Three feed levers on a milling machine each need a hub that joins the hand rod to a 16 mm shaft and turns 10° between clutch out and clutch in. The hub lies against a fixed flat face. From the shaft's axis, on one radial line, that face carries a 6 mm stop pin at 28 mm, standing 6 mm out, a spring-loaded detent ball at 45 mm and a switch ball at 58 mm. Both balls are 4.5 mm across and stand up to 1.5 mm out. The detent must hold both positions; the switch ball must be free in one and pressed in the other. On one lever the switch ball sits 10° round from the line. Each rod is of mild steel S235 and has an M12 end; the longest has its knob 318 mm from the axis, where a hand may push with 100 N. 900 hubs a year, in an oily workshop.

One piece can do four jobs here: grip the shaft, hold the rod, stop the swing and work both balls. I mill it from C45, as a 40 mm boss 24 mm high with a 10 mm thick tail reaching 68 mm out.

The tail's underside has a curved slot for the stop pin, 7 mm deep, which limits the swing to 10°. The 3 mm left above it keeps chips out. Two conical seats at 45 mm, 10° apart, catch the detent ball. A single seat at 58 mm frees the switch ball in one position; in the other, the flat presses it.

The M12 hole enters the boss low down, and a 5 mm cross hole for the shaft's pin passes above it. A 100 N push gives 32 N m, or 2 kN on each shear face of that pin: about 100 MPa. The rod is the weak spot: where it enters the boss, the push bends its M12 root (94 mm³) with 30 N m, about 320 MPa, and S235 yields at 235 MPa. So I ask the rods' designer to make all three of C45, bent hot and then quenched and tempered, which bears at least 430 MPa. Their M12 ends keep their size and fit this hub.

CAD program (CadQuery, mm):

```python
"""Lever hub. z = 0 is the fixed face, and the hub runs 0.1 clear of it. The rod stands out toward -y; the tail carries the stop slot, two detent seats and one for the ball switch."""

from math import cos, radians, sin
import cadquery as cq


def polar(r, angle, centre=(0, 0)):
    return (centre[0] + r * cos(radians(angle)), centre[1] + r * sin(radians(angle)))


def arc_slot(r, start, end, width, depth):
    """A curved slot about the origin, from z = 0 up."""
    middle = (start + end) / 2
    inner, outer = r - width / 2, r + width / 2
    return (
        cq.Workplane("XY")
        .moveTo(*polar(outer, start))
        .threePointArc(polar(outer, middle), polar(outer, end))
        .threePointArc(polar(width / 2, end + 90, polar(r, end)), polar(inner, end))
        .threePointArc(polar(inner, middle), polar(inner, start))
        .threePointArc(polar(width / 2, start - 90, polar(r, start)), polar(outer, start))
        .close()
        .extrude(depth)
    )


DETENT_SEAT = 4.9  # across the cone that a detent's ball falls into, at z = 0
LEVER_SWING = 10
HUB_WIDTH = 24
LEVER_STOP, LEVER_DETENT, LEVER_SWITCH, LEVER_TAIL = 28, 45, 58, 68  # radii on a feed lever's tail
LEVER_SEATS = [polar(LEVER_DETENT, 180), polar(LEVER_DETENT, 180 - LEVER_SWING), polar(LEVER_SWITCH, 180)]


def detent_seat():
    return cq.Solid.makeCone(DETENT_SEAT / 2, 0, DETENT_SEAT / 2)


tail = (
    cq.Workplane("XY", origin=(0, 0, 0.1))
    .polyline([(0, -14), (0, 14), (-LEVER_TAIL, 19), (-LEVER_TAIL, -19)])
    .close()
    .extrude(10 - 0.1)
    .edges("|Z")
    .edges("<X")
    .fillet(6)
)

hub = (
    cq.Workplane("XY", origin=(0, 0, 0.1))
    .circle(40 / 2)
    .extrude(HUB_WIDTH - 0.1)
    .faces(">Z")
    .edges()
    .chamfer(1)
    .union(tail)
    .edges("|Z")
    .edges(cq.selectors.BoxSelector((-20, -20, 0), (-1, 20, HUB_WIDTH)))
    .fillet(8)
)

hub = (
    hub.cut(cq.Workplane("XY").circle(16 / 2).extrude(HUB_WIDTH))
    .cut(cq.Workplane("XZ", origin=(0, 0, HUB_WIDTH / 2 + 7)).circle(5 / 2).extrude(25, both=True))
    .cut(cq.Workplane("XZ", origin=(0, 0, 8.5)).circle(12 / 2).extrude(25))
    .cut(arc_slot(LEVER_STOP, 180 - LEVER_SWING, 180, 6.02, 7))
)

for x, y in LEVER_SEATS:
    hub = hub.cut(cq.Workplane(obj=detent_seat()).translate((x, y, 0)))

result = hub
```
